Three of these hold the 300 °C plate of a laboratory hotplate above a housing at about 60 °C; 24,000 are needed a year. Heights are measured down from the plate's underside.

- At the top: an M4 hole in the plate, tapped 8 deep.
- Between plate and housing, threaded on from below with Ø5 bores: a 1 mm sheet, a 5.2 mm sleeve, a 1 mm sheet and a 14.8 mm sleeve. This stack stands on a housing boss 25 mm down and must carry the plate.
- The housing's roof has a Ø5 hole and its underside is 31 mm down. A silicone washer, 3 thick, seals there and must be squeezed to 2.4 by a 0.8 mm washer and an M3 nut, however hard the nut is tightened.
- Load: 245 N down on one post; 70 N of pull from the seal.
- The plate moves each post 0.3 mm sideways.
- Little heat may pass.

The post must locate, seal and conduct badly, so I make it thin and in stainless 304. Cold heading forms the collar and rolling forms both threads, which suits 24,000 a year.

The stack adds up to 22 mm and the boss lies 25 mm down, so a collar 3 mm high fills the difference. It carries the plate's load into the sleeves and leaves the shank out of it. Its hexagon, 7 across flats, takes a spanner.

The shank is Ø4, which leaves 0.5 mm a side in the bores for the 0.3 mm of movement. It passes about 1.5 W (15 × 12.6e-6 × 240 / 0.030).

At 33.4 mm down the shank steps to Ø3. The washer stops on that shoulder, so the seal is always 33.4 − 31 = 2.4 mm thick. The tail is 5.1 long, 1.9 more than washer and nut need. The upper stud enters the plate by 6.5 mm.

The part in FreeCAD (millimetres):

```python
"""Post. Its nut seats on the shoulder, so that only the seal's spring holds the plate down, and the post follows the plate's growth.

z points up, and the plate's underside is at z = 82, so a place 25 mm down is at z = 57."""

import math

import FreeCAD as App
import Part
from FreeCAD import Vector

PLATE_Z = 82
POST_D = 4
POST_STUD = 6.5
POST_AF = 7
POST_SHOULDER = 48.6
POST_TAIL_D = 3
POST_END = 43.5
UPPER_Z = 79

post = Part.makeCylinder(POST_D / 2, PLATE_Z + POST_STUD - POST_SHOULDER, Vector(0, 0, POST_SHOULDER))
tail = Part.makeCylinder(POST_TAIL_D / 2, POST_SHOULDER - POST_END, Vector(0, 0, POST_END))

corner_r = POST_AF / 2 / math.cos(math.radians(30))
corners = [
    Vector(corner_r * math.cos(math.radians(a)), corner_r * math.sin(math.radians(a)), UPPER_Z)
    for a in range(0, 360, 60)
]
hexagon = Part.Face(Part.makePolygon(corners + corners[:1]))
collar = hexagon.extrude(Vector(0, 0, PLATE_Z - UPPER_Z))

result = post.multiFuse([tail, collar]).removeSplitter()
Part.show(result)
```
